A towed lift cart has a swivel caster ahead of each side rail, and this upright piece ties the caster's mounting plate and the nose to the rail. With x rearward from the deck's front edge and heights from the floor, the mounting plate runs from x = -188 to 45 with its top at 203.2 mm and is itself fixed to the rail's top; the rail starts at x = 20, is 190.5 mm high and offers its inner face; a cross member as high as the rail fills x = 20 to 71; and a 76 mm angle across the nose has its inner faces at x = -187.6 and at 260.4 mm. The lowered deck lies at 292 mm from x = 0, with a tab down to 282.6 mm from x = 120, and needs a 50 mm toe gap. The wheel pushes up with as much as 4.9 kN, up to 40 mm from its swivel axis at x = -120; 40 pieces a year.

The main load is upright, so a flat plate on edge does the job: 6.35 mm S355, laser-cut.

The front end goes inside the nose angle and stands on the mounting plate. Its top corner is cut back by 10 mm at 45°, because a rolled 76 mm angle has a root radius of about 9 mm, which would hold a sharp corner off the angle by up to as much. Behind the cross member the plate steps down to 130 mm, which puts 60 mm of its height against the rail's inner face as far as x = 285. The top edge falls from 260 to 241 and then 232 mm, and so keeps 50 mm under the deck and its tab.

The neck over the cross member is the critical section, 45 mm deep. The moment there is 4.9 kN x 232 mm = 1,137 N·m. Alone, the neck would reach about 540 MPa, well over yield. The mounting plate's joint to the rail holds the lower edge, though, so the neutral line moves down to it and the stress halves to about 270 MPa. That joint is therefore part of the load path and must be welded with care.

The model, in CadQuery:

```python
"""Front cheek. Carries the nose angle, and steps down to leave a toe's gap under the deck's plate and its first tab.

Drawn lying flat: X runs rearward from the deck's front edge, Y up from the floor, and Z through the thickness.
"""

import cadquery as cq

INCH = 25.4
T6 = 6.35
T10 = 9.53
T13 = 12.7
TUBE_W = 2 * INCH  # the narrow side of every frame tube
RAIL_H = 6 * INCH
BEAM_H = 3 * INCH
FLOOR_GAP = 1.5 * INCH
RAIL_TOP = FLOOR_GAP + RAIL_H
RAIL_FRONT = 20
CHEEK_BOTTOM = 130
FRONT_CHEEK_END = 285
FRONT_CHEEK_RAMP = (5, 110)
TOE_GAP = 2 * INCH  # from the lowered deck to the base, all round its edge: EN 1570-1 asks 50
SWIVEL_MOUNT_END = 45
MOUNT_TOP = RAIL_TOP + T13
NOSE_TOP = RAIL_TOP + BEAM_H
ANGLE_FRONT = -194
ROOT_CUT = 10  # clears the nose angle's root radius of about 9
DECK_UNDER = RAIL_TOP + TOE_GAP + TUBE_W
CHEEK_TOP = DECK_UNDER - T10 - TOE_GAP  # under the deck's tabs


front, foot, step, top = ANGLE_FRONT + T6, SWIVEL_MOUNT_END + 1, RAIL_FRONT + TUBE_W + 1, NOSE_TOP - T6
knee, shelf = ANGLE_FRONT + BEAM_H, DECK_UNDER - TOE_GAP
cheek = (
    cq.Workplane("XY")
    .polyline([(front, MOUNT_TOP), (foot, MOUNT_TOP), (foot, RAIL_TOP), (step, RAIL_TOP), (step, CHEEK_BOTTOM), (FRONT_CHEEK_END, CHEEK_BOTTOM),
               (FRONT_CHEEK_END, CHEEK_TOP), (FRONT_CHEEK_RAMP[1], CHEEK_TOP), (FRONT_CHEEK_RAMP[0], shelf), (knee + BEAM_H, shelf),
               (knee, top), (front + ROOT_CUT, top), (front, top - ROOT_CUT)])
    .close()
    .extrude(T6 / 2, both=True)
    .faces(">X").edges(">Y").fillet(3)
)

result = cheek
```
